This double gear has to turn right above a motor's pinion, on the same axis. A fixed tower surrounds the pinion. The tower's top is z 0; the gear rests there and turns on a 1.475 mm steel pin. The tower is 4 mm across near the top, widens to 6.0 at z −1.6 and reaches 6.2 at z −3.4.

Both mates turn on one axis, 9.8 mm to the side:
- a driving pinion of 12 teeth, module 0.3, shift +0.5, z −3.9 to −1.8; ratio 53:12. A wheel 17.2 mm across lies under it, top at z −3.9;
- a driven wheel of 39 teeth, module 0.4, shift −0.5, z 1.8 to 4.2; ratio 3.9. Between the two is a part 9.4 mm across, from z −1.8.

A bush above stops the gear at z 4.5.

Tooth forces at stall are 30 N below and 110 N above; a crash doubles them. There is grease, and −15 to 70 °C. Quantity: 20,000 a year.

Since the tower fills the middle, the gear becomes a hat: a 53-tooth wheel as the brim, a hollow crown over the tower and a 10-tooth pinion on top.

The hollow is 6.9 mm wide at the mouth, about 0.35 clear of the tower all round, and the crown is 8.4 outside. Its roof is 1.2 mm thick and rests on the tower. From there the bore runs 4.3 mm up through the pinion, which gives the gear a long hold on a thin pin.

The wheel is 1.1 mm thick with a web of 0.7, and stands 0.5 above the wheel below it. The pinion is 3.1 mm long and covers the whole face of its mate. The gear ends 0.2 mm short of the bush.

Turning and hobbing would need a joint between wheel and pinion. Metal-injection moulding makes it in one piece, in stainless 420. It is reamed to 1.5 mm, hardened to 50 HRC and ground on the underside.

The model, in CadQuery:

```python
"""Second gear. z = 0 is the wheel's underside, 3.4 below the tower's top.

The constants GEAR1_Z to GEAR3_Z, WHEEL3_Z, GEAR2_TOP and TOWER_H count from a level 4.3 below the tower's top.
"""

from math import acos, cos, degrees, radians, sin, tan
import cadquery as cq


class Gear:
    def __init__(self, module, teeth, shift, tip_d, thinning, root_h=0.3):
        self.module = module
        self.teeth = teeth
        self.shift = shift
        self.tip_d = tip_d
        self.thinning = thinning
        self.root_h = root_h


DRAFT = 0.5
LEAD_IN = 0.3
INNER_R = 0.3  # inside corners of the mouldings
SECOND_WHEEL = Gear(0.3, 53, -0.33, 16.28, 0.035)
SECOND_PINION = Gear(0.4, 10, 0.5, 5.14, 0.015)
PRESSURE_ANGLE = 20
EDGE = 0.15  # chamfer of the pinion's top and of the bore's two ends
STOREY_GAP = 0.5
GEAR1_Z, WHEEL1_T = -0.5, 0.9
GEAR2_Z, WHEEL2_T, WHEEL2_POCKET_D, WHEEL2_WEB = GEAR1_Z + WHEEL1_T + STOREY_GAP, 1.1, 13.2, 0.7
GEAR3_Z, OUTPUT_WHEEL_T = GEAR2_Z + WHEEL2_T + STOREY_GAP, 3.1
PINION3_H = OUTPUT_WHEEL_T + STOREY_GAP
WHEEL3_Z = GEAR3_Z + PINION3_H
WHEEL3_T = 2.4
GEAR2_TOP = WHEEL3_Z + WHEEL3_T + 0.1
TOWER_H = 4.3
HAT_D, HAT_BORE, HAT_ROOF = 8.4, 6.9, 1.2  # the second gear covers the tower like a hat
TOWER_BORE = 1.5


def polar(r, angle):
    return r * cos(radians(angle)), r * sin(radians(angle))


def turned(outline):
    """The solid about Z whose half section runs through these (diameter, z)."""
    return (
        cq.Workplane("XZ")
        .polyline([(d / 2, z) for d, z in outline])
        .close()
        .revolve(360, (0, 0, 0), (0, 1, 0))
    )


def half_tooth(gear, r, thinning):
    """Half the angle that an involute tooth takes up at radius r."""
    pressure = radians(PRESSURE_ANGLE)
    roll = acos(min(1, gear.module * gear.teeth / 2 * cos(pressure) / r))
    at_pitch = (radians(90) + 2 * gear.shift * tan(pressure) - thinning / gear.module) / gear.teeth
    return degrees(at_pitch + tan(pressure) - pressure - tan(roll) + roll)


def flank_radii(r0, r1):
    return [r0 + (r1 - r0) * share for share in (0, 0.15, 0.4, 0.7, 1)]


def bore_outline(top, foot, d, finished_d):
    """A bore from the top down, with the lead-ins of the finished bore at both ends."""
    mouth = finished_d + 2 * EDGE
    lead_in = (mouth - d) / 2
    return [(mouth, top), (d, top - lead_in), (d, foot + lead_in), (mouth, foot)]


def teeth(gear, z, height):
    """What the gaps of a gear take away, from z upward, with round roots; a tooth stands on +x."""
    root = gear.module * (gear.teeth / 2 - 1.25 + gear.shift)
    half_pitch = 180 / gear.teeth
    flank = [
        polar(r, half_pitch - half_tooth(gear, r, gear.thinning))
        for r in flank_radii(root + gear.root_h * gear.module, gear.tip_d / 2 + 0.02)
    ]
    other = [(x, -y) for x, y in flank]
    gap = (
        cq.Workplane("XY", origin=(0, 0, z))
        .moveTo(*flank[0])
        .spline(flank[1:], includeCurrent=True)
        .lineTo(gear.tip_d / 2 + gear.module, 0)
        .lineTo(*other[-1])
        .spline(other[-2::-1], includeCurrent=True)
        .threePointArc((root, 0), flank[0])
        .close()
        .extrude(height)
        .val()
    )
    return cq.Workplane("XY").polarArray(0, half_pitch, 360, gear.teeth).eachpoint(lambda loc: gap.moved(loc))


ceiling, top = TOWER_H - GEAR2_Z, GEAR2_TOP - GEAR2_Z
crown, lean = ceiling + HAT_ROOF, 2 * ceiling * tan(radians(DRAFT))

piece = turned([
    (HAT_BORE, 0), (SECOND_WHEEL.tip_d, 0), (SECOND_WHEEL.tip_d, WHEEL2_T), (WHEEL2_POCKET_D, WHEEL2_T), (WHEEL2_POCKET_D, WHEEL2_WEB),
    (HAT_D, WHEEL2_WEB), (HAT_D - lean, crown - LEAD_IN), (HAT_D - 2 * LEAD_IN, crown), (SECOND_PINION.tip_d, crown),
    (SECOND_PINION.tip_d, top - EDGE), (SECOND_PINION.tip_d - 2 * EDGE, top),
    *bore_outline(top, ceiling, TOWER_BORE, TOWER_BORE), (HAT_BORE - lean, ceiling),
])

# the pocket's two inside corners and the one under the hat's roof
piece = (
    piece.edges("%CIRCLE")
    .filter(
        lambda e: abs(e.Center().z - WHEEL2_WEB) < 0.01
        or (abs(e.Center().z - ceiling) < 0.01 and e.radius() > TOWER_BORE)
    )
    .fillet(INNER_R)
)

result = (
    piece
    .cut(teeth(SECOND_WHEEL, 0, WHEEL2_T))
    .cut(teeth(SECOND_PINION, crown, top - crown))
)
```
